In each finger of a powered prosthetic hand, a plastic end piece needs a strong root at the middle joint. A link bends the joint as the knuckle closes. Measure from the hinge: X to the tip, Y to the finger's back.

1. Fork of the next segment: 9.6 mm between its cheeks. The 3 mm hinge pin runs in two bushes, 4 mm outside and 1.7 mm long.
2. Link: 2 mm thick, eye 4.2 mm across, on a 2 × 8 mm pin at (−4.05, 2.94), in the finger's mid-plane.
3. Open stop: a bridge between the cheeks, with its face at X = −5.5 from Y = 5.3 to 6.9.
4. End piece: starts at X = 6.2; its socket is 6.2 mm high (9.2 mm at the mouth), 8.2 mm wide and reaches at least to X = 15.3. A 2 mm dowel crosses at (8.6, 0.9), M2 screws enter from both sides at (12.2, −0.3).
5. A 60 N push straightens the open finger, 36 mm ahead of the hinge. Once the finger starts to close, the link takes this push, with up to about 600 N.
6. 2,400 a year; sweat and splashes.

The push gives 60 N × 36 mm = 2.2 N m, and the stop lies less than 7 mm from the hinge, so it sees nearly 0.4 kN. That calls for metal: 7075-T6, milled from both sides and anodised.

The tongue is 9.4 mm wide, 0.1 mm clear of each cheek. A sawn slot of 2.5 mm takes the link and leaves 3.45 mm on either side, enough to hold a bush and the ends of the link's pin. These press with 600 N / (2 × 2 × 2.75 mm²) = 55 MPa.

A heel on the tongue meets the bridge with 0.01 mm of play when the finger is open. The slot splits it, so it bears on about 4.3 × 0.9 mm, at roughly 100 MPa. The heel's upper corner is bevelled.

Toward the tip a tang of 6 × 8 mm fills the socket. Its weakest section, at the dowel's bore, sees at most 60 N × 27 mm / 35 mm³ = 46 MPa, and 1.5 mm fillets ease the step at the shoulder. The dowel's bore is a press fit; the screws share one cross thread.

CAD program (CadQuery, mm):

```python
"""End root. The tongue of the middle joint, slotted for the link, with a tang for the end segment. Its heel butts on the first segment's bridge."""

import math
import cadquery as cq

HUB_HALF = 4.7
PRESS = 0.02
SMALL_PIN = 2
BUSH_D = 4
CRANK_R = 5
CRANK_ANGLE = 144
BRIDGE_END = 5.5
FORK_R = 5.7
STOP_GAP, HEEL_HALF, HEEL_BEVEL = 0.01, 3.4, (1.3, 0.8)      # play at the open finger's stop, and the heel's half width and bevel
TONGUE_R, TONGUE_SLOT, SLOT_FLOOR, SHOULDER = 7, 2.5, 0.2, 6.2
TANG_END, TANG_HALF, TANG_FILLET = 15, (3, 4), 1.5
ROOT_DOWEL, ROOT_SCREW = (8.6, 0.9), (12.2, -0.3)


def polar(radius, angle):
    return radius * math.cos(math.radians(angle)), radius * math.sin(math.radians(angle))


CRANK = polar(CRANK_R, CRANK_ANGLE)

tongue = (
    cq.Workplane("XY")
    .moveTo(0, TONGUE_R)
    .threePointArc(polar(TONGUE_R, 135), (-TONGUE_R, 0))
    .radiusArc((FORK_R - TONGUE_R, -FORK_R), -FORK_R)
    .lineTo(SHOULDER, -FORK_R)
    .lineTo(SHOULDER, TONGUE_R - 0.3)
    .close()
    .extrude(HUB_HALF, both=True)
)

heel = STOP_GAP - BRIDGE_END
heel_block = (
    cq.Workplane("XY")
    .polyline([(0, 0), (0, TONGUE_R), (heel + HEEL_BEVEL[0], TONGUE_R), (heel, TONGUE_R - HEEL_BEVEL[1]), (heel, 0)])
    .close()
    .extrude(HEEL_HALF, both=True)
)

tang = (
    cq.Workplane("XY")
    .box(TANG_END - SHOULDER, 2 * TANG_HALF[0], 2 * TANG_HALF[1], centered=(False, True, True))
    .translate((SHOULDER, 0, 0))
)

slot = (
    cq.Workplane("XY")
    .box(TONGUE_R + SLOT_FLOOR, 2 * TONGUE_R, TONGUE_SLOT, centered=(False, True, True))
    .translate((-TONGUE_R, 0, 0))
)

# the two inner corners between the shoulder and the tang
tang_roots = cq.selectors.BoxSelector(
    (SHOULDER - 0.1, -TANG_HALF[0] - 0.1, -1), (SHOULDER + 0.1, TANG_HALF[0] + 0.1, 1)
)

result = (
    tongue.union(heel_block)
    .union(tang)
    .faces(">X").edges("|Z").chamfer(0.6)
    .edges(tang_roots).fillet(TANG_FILLET)
    .cut(slot)
    .pushPoints([(0, 0)]).circle(BUSH_D / 2).extrude(20, both=True, combine="cut")
    .pushPoints([CRANK, ROOT_DOWEL]).circle((SMALL_PIN - PRESS) / 2).extrude(20, both=True, combine="cut")
    .pushPoints([ROOT_SCREW]).circle(2 / 2).extrude(20, both=True, combine="cut")
)
```
